All four corners of a 40 g toy car use this wheel, so 400,000 are made a year. It is pushed by hand onto a plain 2 mm steel axle and must find its own sideways position. Take as zero the face of the loose 4.6 mm collar that its hub meets, positive outward: the axle ends at 7.8 mm. The floor is 15 mm below the axle.

At one corner a motor pinion ends at -0.7 mm, and it spans 10.7 to 16.7 mm from the axle's centre, so the wheel must stay clear of it. The axle has 0.8 mm of end play, so the wheel can come 0.4 mm nearer to the pinion than these figures say. The wheel sees 16 N from the floor and 15 N sideways when a hand presses on the car, and falls from a table. The kit travels by post, at most 25 mm thick, and two wheels should stack within that.

The axle sets the position: the hub's bore is blind and 7.8 mm deep, so the wheel stops when the wire reaches its floor. The bore guides at 2.1 mm, then three ribs narrow it to 1.9 mm over the last 3.5 mm. They crush instead of splitting the hub.

The hub stands 0.8 mm out behind the rim, which puts the rim 1.5 mm clear of the pinion; the axle's end play can take 0.4 mm of that and leave 1.1 mm. Over hub and face the wheel is 9.5 mm thick, so two stack in 19 mm.

It is one PP moulding, 30 mm across with a tread 8 mm wide; PP takes knocks without cracking. The back is hollow to save plastic and time. Six stays, 0.8 mm thick, run behind the spokes and tie the hub to the rim.

The tread has four staggered rows of 80 small ribs. The rows step down from the middle, so a mould parted there releases them without slides.

The model, in build123d:

```python
"""Wheel. The tread steps down row by row from its middle, so the staggered ribs leave a two-plate mould.

z = 0 is the middle of the tread, +z the outer face; the collar's face, the brief's zero, is at z = -4.8.
"""

import math
from build123d import *

PILOT_BORE = 2.1  # slips over the 2 mm axle and guides it to the ribs
CRUSH_RIBS, CRUSH_BORE, CRUSH_ARC = 3, 1.9, 15
LEAD_IN = 0.3
DRAFT = 1
WHEEL_D, TREAD_W = 30, 8
TREAD_RIBS, RIB_H, RIB_ROOT, RIB_TIP, ROW_STEP = 80, 0.28, 0.8, 0.55, 0.36
SIPES, SIPE_W, SIPE_DEPTH, SIPE_L, SIPE_SLANT = 60, 0.4, 0.2, 2.4, 40
BEAD_D, BEAD_H = 25, 0.2
FACE_D, FACE_H, FACE_T, FACE_SLOPE = 23.6, 0.7, 1.2, 0.1
RIM_BORE, RIM_HAUNCH, RIM_FILLET = 26.8, (2.4, 1), 1
SPOKES, SPOKE_W, OPENING_IN, OPENING_OUT, OPENING_CORNER = 6, 2.4, 4.8, 10, 0.7
DIMPLE_D, DIMPLE_AT, RING_D, RING_W, MARK_DEPTH = 1, 3.7, 4.4, 0.45, 0.35
HUB_D, HUB_PROUD, HUB_FILLET = 5.2, 0.8, 0.5
HUB_BORE_L, HUB_GRIP = 7.8, 3.5  # the axle stops on the floor of the bore
STAY_T, STAY_AT_HUB, STAY_AT_RIM, STAY_SAG = 0.8, 4.6, 2.2, 1.8  # ribs behind the spokes


def pilot_bore(start, end):
    """The room of a bore, with a lead-in where the shaft enters."""
    r = PILOT_BORE / 2
    with BuildPart() as bore:
        with BuildSketch(Plane.XZ):
            Polygon((0, start), (r + LEAD_IN, start), (r, start + LEAD_IN), (r, end), (0, end), align=None)
        revolve(axis=Axis.Z)
    return bore.part


def push_bore(start, end, grip):
    """A pilot bore that narrows over its last stretch, in ribs that begin with a ramp."""
    r, ramp = PILOT_BORE / 2, end - grip - LEAD_IN
    with BuildPart() as rib:
        with BuildSketch(Plane.XZ):
            Polygon((r, ramp), (r + LEAD_IN, ramp), (r + LEAD_IN, end), (CRUSH_BORE / 2, end), (CRUSH_BORE / 2, end - grip), align=None)
        revolve(axis=Axis.Z, revolution_arc=CRUSH_ARC)
    with BuildPart() as bore:
        add(pilot_bore(start, end))
        with PolarLocations(0, CRUSH_RIBS):
            add(rib.part, mode=Mode.SUBTRACT)
    return bore.part


def wheel_hollow():
    """Half section of the room inside the rim."""
    back, floor, r = -TREAD_W / 2, TREAD_W / 2 + FACE_H - FACE_T, RIM_BORE / 2
    lean, haunch = math.tan(math.radians(DRAFT)), floor - RIM_HAUNCH[1]
    with BuildSketch(Plane.XZ) as section:
        Polygon((0, back), (r, back), (r - lean * (haunch - back), haunch), (r - RIM_HAUNCH[0], floor), (0, floor), align=None)
        fillet(section.vertices().sort_by(Axis.X)[-2], RIM_FILLET)
    return section.sketch


def tread_rib(root, z, length, stagger=0):
    with BuildPart() as rib:
        with BuildSketch(Plane.XY.offset(z)):
            with PolarLocations(root, 1, stagger * 180 / TREAD_RIBS):
                Polygon((-RIB_H / 2, -RIB_ROOT / 2), (RIB_H, -RIB_TIP / 2), (RIB_H, RIB_TIP / 2), (-RIB_H / 2, RIB_ROOT / 2), align=None)
        extrude(amount=length, taper=DRAFT)
    return rib.part


row, side, lean = TREAD_W / 4, TREAD_W / 2, math.tan(math.radians(DRAFT))
crown, shoulder = WHEEL_D / 2 - RIB_H, WHEEL_D / 2 - RIB_H - ROW_STEP
face, floor, hub_end = side + FACE_H, side + FACE_H - FACE_T, -side - HUB_PROUD
tread = [(crown - row * lean, row), (shoulder, row), (shoulder - row * lean, side)]
with BuildPart() as wheel:
    with BuildSketch(Plane.XZ):
        Polygon((0, -side), *((r, -z) for r, z in reversed(tread)), (crown, 0), *tread,
                (BEAD_D / 2 + BEAD_H, side), (BEAD_D / 2, side + BEAD_H), (FACE_D / 2 + FACE_SLOPE, side + BEAD_H), (FACE_D / 2, face), (0, face), align=None)
    revolve(axis=Axis.Z)
    revolve(wheel_hollow(), Axis.Z, mode=Mode.SUBTRACT)

    # hub, and a stay behind each spoke
    with BuildSketch(Plane.XY.offset(floor)):
        Circle(HUB_D / 2 + (floor - hub_end) * lean)
    extrude(amount=hub_end - floor, taper=DRAFT)
    fillet(wheel.edges().filter_by(GeomType.CIRCLE).sort_by_distance((0, 0, floor))[0], HUB_FILLET)
    with BuildPart(mode=Mode.PRIVATE) as stay:
        for way in (-1, 1):
            with BuildSketch(Plane.XZ.offset(way * STAY_T / 2).rotated((way * DRAFT, 0, 0))):
                with BuildLine():
                    inner, outer = (HUB_D / 2 - RIB_H, floor - STAY_AT_HUB), (RIM_BORE / 2 + RIB_H, floor - STAY_AT_RIM)
                    Polyline(inner, (inner[0], floor + BEAD_H), (outer[0], floor + BEAD_H), outer)
                    SagittaArc(inner, outer, STAY_SAG)
                make_face()
        loft(ruled=True)
    with PolarLocations(0, SPOKES, 180 / SPOKES):
        add(stay.part)
    add(push_bore(hub_end, hub_end + HUB_BORE_L, HUB_GRIP), mode=Mode.SUBTRACT)

    # openings between the spokes, dimples and centre ring
    with BuildSketch(Plane.XY.offset(face)) as openings:
        Circle(OPENING_OUT)
        RegularPolygon(OPENING_IN, SPOKES, major_radius=False, rotation=180 / SPOKES, mode=Mode.SUBTRACT)
        with PolarLocations(OPENING_OUT, SPOKES, 180 / SPOKES):
            Rectangle(2 * OPENING_OUT, SPOKE_W, mode=Mode.SUBTRACT)
        fillet(openings.vertices(), OPENING_CORNER)
    extrude(amount=-FACE_T, mode=Mode.SUBTRACT)
    with BuildSketch(Plane.XY.offset(face)):
        Circle(RING_D / 2)
        Circle(RING_D / 2 - RING_W, mode=Mode.SUBTRACT)
        with PolarLocations(DIMPLE_AT, SPOKES):
            Circle(DIMPLE_D / 2)
    extrude(amount=-MARK_DEPTH, mode=Mode.SUBTRACT)

    # slanted sipes in the sidewall
    with BuildSketch(Plane.XY.offset(side)):
        with PolarLocations(BEAD_D / 2 + 3 * BEAD_H, SIPES):
            Rectangle(SIPE_L, SIPE_W, rotation=-SIPE_SLANT, align=(Align.MIN, Align.CENTER))
    extrude(amount=-SIPE_DEPTH, mode=Mode.SUBTRACT)

    # four staggered rows of tread ribs
    short = row - 1.5 * SIPE_DEPTH
    ribs = [tread_rib(crown, 0, row), tread_rib(shoulder, row, short, 1), tread_rib(crown, 0, -row, 1), tread_rib(shoulder, -row, -short)]
    with PolarLocations(0, TREAD_RIBS):
        add(ribs)

result = wheel.part
```
